- Cools and carries five power devices on a server supply's board; 28.5 W in all.
- Datum: x from the module's plug end, y from the devices' mounting plane, z from the board's top.
- Devices stand on the +y side at x 77 (22 wide), 94, 105, 116 and 127 (10.2 wide). Each has one M3 screw; the largest reaches 14.5 below its screw and 3.7 above.
- Their leads enter the board from y 2 onward.
- Solder pins of 1.5 enter the underside at x 69, 91 and 113, y -4.
- Air: about 4 l/s along x, 45 °C on arrival.
- Room: y -22 to 7.5, up to z 28.7, where an insulating film lies. Past that, a board screw with a 5.6 head is driven from above at x 105, y 10.3; low-voltage leads run along the sink from y 10.4, and a choke stands from y 12.1.
- The sink is live, at rectified mains.
- 200,000 a year.

One constant section along the airflow suits extrusion: aluminium 6063-T6, sawn to 66 mm, then drilled and tapped.

Eight fins, 1.2 thick and 15 long with 2 mm gaps, point away from the devices. Three continue as 7 mm wings above them, where there is spare room. Fins and wings give (8 x 15 + 3 x 7) x 2 x 66 = 186 cm², and the web brings it to about 220. At an estimated 1.5 K/W the sink reaches 45 + 28.5 x 1.5 = 88 °C, to be tested.

The web is 4 thick for the M3 threads. Screws sit at z 15.2: the largest device clears the board by 0.7, and the tap runs out between two fins.

The foot is set back 2 from the mounting plane, to keep the live metal away from the leads' pads. The height of 27 leaves 1.7 to the film.

The part in FreeCAD (millimetres):

```python
"""Heat sink."""

import FreeCAD as App
import Part
from FreeCAD import Vector

SINK_X, SINK_Y, SINK_H, WEB = (66, 132), 31, 27, 4
FIN_T, FIN_L, FIN_PITCH, FIN_COUNT, WING_L, WINGS = 1.2, 15, 3.2, 8, 7, 3
FOOT_BACK = 2                        # the live sink's foot stands back from the devices' leads and pads
DEVICE_Z, TAP_DEPTH = SINK_H - FIN_T / 2 - (WINGS + 0.5) * FIN_PITCH, WEB + 1.5
BRIDGE_X, DIODE_X, MOSFET_X = 77, 105, (94, 116, 127)
PIN_D, PIN_X, PIN_DEPTH = 1.5, (69, 91, 113), 4
SINK_PINS = [(x, SINK_Y - FOOT_BACK - WEB / 2) for x in PIN_X]
DEVICE_X = (BRIDGE_X, DIODE_X, *MOSFET_X)


def span(ys, zs):
    """Bar between two pairs of coordinates, over the sink's whole length."""
    return Part.makeBox(
        SINK_X[1] - SINK_X[0], ys[1] - ys[0], zs[1] - zs[0],
        Vector(SINK_X[0], ys[0], zs[0]),
    )


def sink_comb():
    """Extruded comb: devices bolt to the flat side at y = 0, under the wings; the fins point to -y."""
    tops = [SINK_H - i * FIN_PITCH for i in range(FIN_COUNT)]
    web = span((-WEB, 0), (tops[-1] - FIN_T, SINK_H))
    bars = [span((-WEB - FOOT_BACK, -FOOT_BACK), (0, tops[-2]))]
    for i, top in enumerate(tops):
        bars.append(span((-WEB - FIN_L, WING_L if i < WINGS else 0), (top - FIN_T, top)))
    comb = web.multiFuse(bars).removeSplitter()
    # every corner but the two under the foot
    corners = [e for e in comb.Edges if e.BoundBox.XLength > 1 and e.CenterOfMass.z > 0.1]
    return comb.makeFillet(0.5, corners)


taps = [
    Part.makeCylinder(1.5, TAP_DEPTH, Vector(x, 0, DEVICE_Z), Vector(0, -1, 0))
    for x in DEVICE_X
]                                    # M3; it runs out between two fins
pin_holes = [
    Part.makeCylinder(PIN_D / 2, PIN_DEPTH + 0.5, Vector(x, y - SINK_Y, 0))
    for x, y in SINK_PINS
]

result = sink_comb().cut(taps + pin_holes).removeSplitter()
Part.show(result)
```
